A magnetic tracking receiver rides on a bracket beside the hand of a VR glove, and needs a housing that shields it from knocks and sweat without disturbing the field it measures. Taking the centre of the bracket's flat face as datum, the receiver, 15 x 15 x 6 mm, lies on that face with its centre at y = -2, its lead comes through the face at y = 9, and two 1.7 mm thread-forming screws of blackened steel come from behind at x = -11 and 11 and reach 3.4 mm past the face. One goes on each glove, 50 a year.

Metal would distort the magnetic field, so this is a nylon cup, printed in PA12 and painted white. The brief's screws of blackened steel would undo part of that: they are magnetic, and stand 2.65 mm from the receiver's sides. They must be changed before the puck is fitted, so the bracket's designer is asked to replace these two with thread-forming screws of the same size, 1.7 x 5 mm, in A4 stainless steel, which is all but non-magnetic. The puck's pilot holes take either kind, and plated steel is as bright as stainless, so each screw is tried with a magnet before it goes in: A4 is hardly drawn to it. The receiver's far corners lie 12.1 mm from the centre. A bore of 27 mm clears them by 1.4, and a 1.5 mm wall makes the puck 30 mm across. It is 9 mm high, which leaves 1.5 mm above the receiver.

The screws need more material than the wall offers. Two blocks of 5.4 x 4.4 mm stand at x = ±11, joined to wall and roof, with pilot holes of 1.35 mm, 5 deep, so the screws never reach the bottom. The blocks stay 0.8 mm clear of the receiver's sides. The outer rim is rounded to 2.5 mm, because the puck hangs where it meets tables and sleeves.

The part in CadQuery (millimetres):

```python
"""Puck."""

import cadquery as cq

PUCK_D = 30
PUCK_H = 9
PUCK_WALL = 1.5
PUCK_SCREWS = (-11, 11)  # for screws of A4 stainless steel: magnetic ones would disturb the receiver's field
PILOT = {1.7: 1.35, 2.2: 1.8}  # holes for thread-forming screws

screws = cq.Workplane("XY").pushPoints([(x, 0) for x in PUCK_SCREWS])

puck = (
    cq.Workplane("XY")
    .circle(PUCK_D / 2)
    .extrude(PUCK_H)
    .faces(">Z")
    .edges()
    .fillet(2.5)
    .cut(cq.Workplane("XY").circle(PUCK_D / 2 - PUCK_WALL).extrude(PUCK_H - PUCK_WALL))
    .union(screws.rect(5.4, 4.4).extrude(PUCK_H - 1))
    .cut(screws.circle(PILOT[1.7] / 2).extrude(5))
)

result = puck
```
